At the discharge end of a dry vacuum pump, a PTFE lip keeps process gas away from the bearings. It needs a track to run on, carried by the rotor's 50 mm shaft at 3,500 rpm.

All distances are from the rotor's end face. The lip, made for a 60 mm track, sits between 10.3 and 20.3 mm. The collar of a bellows seal bears on the track's far end at 59.1 mm, and the bearing's lock nut clamps the whole stack against the rotor. The housing's throat is 61 mm in bore, and the still ring of the bellows seal 62 mm.

The housing is pushed on from the bearing end, with its lip already fitted. Solvent and water vapour reach this place at up to 180 °C, with nitrogen at 0.5 bar behind the lip. Nothing may leak along the shaft. We need 100 a year.

The lip rubs at π x 0.060 m x 58.3 rev/s = 11 m/s in solvent vapour. The track must be hard and must not rust, so it is 420 stainless, turned, hardened and ground. As a separate sleeve it can be replaced when worn, and the rotor stays.

It is 60 mm outside and 59.1 mm long, with square end faces because the lock nut clamps through it. The 50.04 mm bore slides on to the shaft, and that play would be a leak path. A recess at the rotor end, 53.1 mm across and 2.8 mm long, therefore holds an O-ring of 2 mm cord. It has 1.55 mm between shaft and sleeve, a squeeze of about 22%.

The other end tapers by 1 mm in radius over 3 mm. The lip arrives from that side and is opened gradually, where a square edge could cut it.

CAD program (OpenSCAD, mm):

```openscad
// Front sleeve.

$fn = 180;

SLIP = 0.04;
LEAD_IN = 1;  // chamfers where a fit begins
EDGE = 0.5;   // and on other machined edges
FRONT_X = 1000;
COAT = 0.05;  // on each face of the gas side; pieces are drawn bare
END_GAP = 0.2 + 2 * COAT;
ROTOR_X = FRONT_X + END_GAP;
JOURNAL_D = 50;
SLEEVE_D = 60;
SLEEVE_RECESS_D = 53.1;
SLEEVE_RECESS_L = 2.8;
BELLOWS_WEB = 10;
FIXED_X = 930;
SHIM_T = 1.2;  // ground at assembly to set END_GAP

FRONT_SLEEVE_L = ROTOR_X - FIXED_X - SHIM_T - BELLOWS_WEB;
length = FRONT_SLEEVE_L;

r = SLEEVE_D / 2;
bore_r = (JOURNAL_D + SLIP) / 2;
recess_r = SLEEVE_RECESS_D / 2;

// A profile in r and z, revolved about z.
rotate_extrude()
    polygon(concat(
        // outside
        [[r - EDGE, 0], [r, EDGE], [r, length - 3 * LEAD_IN], [r - LEAD_IN, length]],
        // bore
        [[bore_r, length], [bore_r, SLEEVE_RECESS_L]],
        // recess, with a rounded corner and a chamfered mouth
        [for (a = [90:-7.5:0])
            [recess_r - EDGE + EDGE * cos(a), SLEEVE_RECESS_L - EDGE + EDGE * sin(a)]],
        [[recess_r, EDGE], [recess_r + EDGE, 0]]
    ));
```
